Design the lower half of a clamp that holds a 67 mm launch tube under a drone. The upper half is a block 98 mm wide and 24 mm long, with a half-round seat. Its flat underside lies level with the tube's axis and has M5 threads 13 mm deep, 43 mm either side of that axis. Two such clamps share a tube that pulls down with 168 N at 3.9 g. The tube comes off for service, in the rain if need be. Yearly need: 800.

The tube must be gripped, so the cap may not close on the block. I cut its top faces 1 mm below the tube's axis; the screws then pull on the tube and a gap stays.

The cap is a half ring of 67 mm bore with a 4.5 mm wall and an ear at each side, out to the block's 98 mm. Its share of the load, 84 N, is 42 N a side, 7.25 mm from screw to mid-wall, and puts about 4 MPa in the 24 × 4.5 mm wall, bending included. The screws' own pull counts for far more: at 1.5 N m each pulls with about 1.5 kN, which by the same sum gives some 150 MPa, against a yield of 240 MPa for 6061-T6. So tighten them to 1.5 N m and no more; the 5 N m that an M5 often gets could bend the cap for good. The ears are 20 mm thick, so an M5 × 30 screw crosses ear and gap and still has 9 mm of thread. The ring runs into the ears with 5.5 mm fillets, which end 3.75 mm short of the 9.5 mm circle kept free for each screw head, so the heads seat on the flat of the ears.

The outline is the same over the whole 24 mm, so 6061 plate is milled round in one setting; the screw holes are square to it. Anodising handles the rain.

The model, in FreeCAD:

```python
"""Tube cap."""

import math

import FreeCAD as App
import Part
from FreeCAD import Vector

SIDES = (-1, 1)
CLEAR = {3: 3.4, 4: 4.5, 5: 5.5, 6: 6.6}  # clearance holes, ISO 273 medium
TUBE_D = 67
SADDLE_T = 24
SADDLE_W = 98
SADDLE_SCREW_X = 43
SADDLE_CBORE = 9.5
CLAMP_GAP = 1
CAP_WALL = 4.5
CAP_EAR = 20


def drill(z, spots, d, depth):
    """Holes of one size, going down from height z."""
    return [Part.makeCylinder(d / 2, depth, Vector(x, y, z), Vector(0, 0, -1)) for x, y in spots]


CLAMP_SCREWS = [(s * SADDLE_SCREW_X, 0) for s in SIDES]

ear = -CLAMP_GAP - CAP_EAR
holes = drill(0, CLAMP_SCREWS, CLEAR[5], -ear) + drill(ear, CLAMP_SCREWS, SADDLE_CBORE, 12)

bore_r = TUBE_D / 2
outer_r = bore_r + CAP_WALL
fillet_r = 5.5

# the fillet touches the underside of the ear and the outside of the cap
fillet_z = ear - fillet_r
fillet_x = math.sqrt((outer_r + fillet_r) ** 2 - fillet_z ** 2)
touch_x = fillet_x * outer_r / (outer_r + fillet_r)
touch_z = fillet_z * outer_r / (outer_r + fillet_r)
mid_angle = (math.pi / 2 + math.atan2(-fillet_z, -fillet_x)) / 2
mid_x = fillet_x + fillet_r * math.cos(mid_angle)
mid_z = fillet_z + fillet_r * math.sin(mid_angle)
bore_x = math.sqrt(bore_r ** 2 - CLAMP_GAP ** 2)


def point(x, z):
    """A point of the section, on the cap's front face."""
    return Vector(x, -SADDLE_T / 2, z)


def ear_edges(s):
    """The outline of one ear, from the bore to the outside of the cap."""
    corners = [
        point(s * bore_x, -CLAMP_GAP),
        point(s * SADDLE_W / 2, -CLAMP_GAP),
        point(s * SADDLE_W / 2, ear),
        point(s * fillet_x, ear),
    ]
    edges = [Part.LineSegment(a, b).toShape() for a, b in zip(corners, corners[1:])]
    edges.append(Part.Arc(corners[-1], point(s * mid_x, mid_z), point(s * touch_x, touch_z)).toShape())
    return edges


bore = Part.Arc(point(-bore_x, -CLAMP_GAP), point(0, -bore_r), point(bore_x, -CLAMP_GAP)).toShape()
outside = Part.Arc(point(touch_x, touch_z), point(0, -outer_r), point(-touch_x, touch_z)).toShape()
left, right = [ear_edges(s) for s in SIDES]

section = Part.Face(Part.Wire([bore] + right + [outside] + left[::-1]))
cap = section.extrude(Vector(0, SADDLE_T, 0))
for hole in holes:
    cap = cap.cut(hole)

result = cap.removeSplitter()
Part.show(result)
```
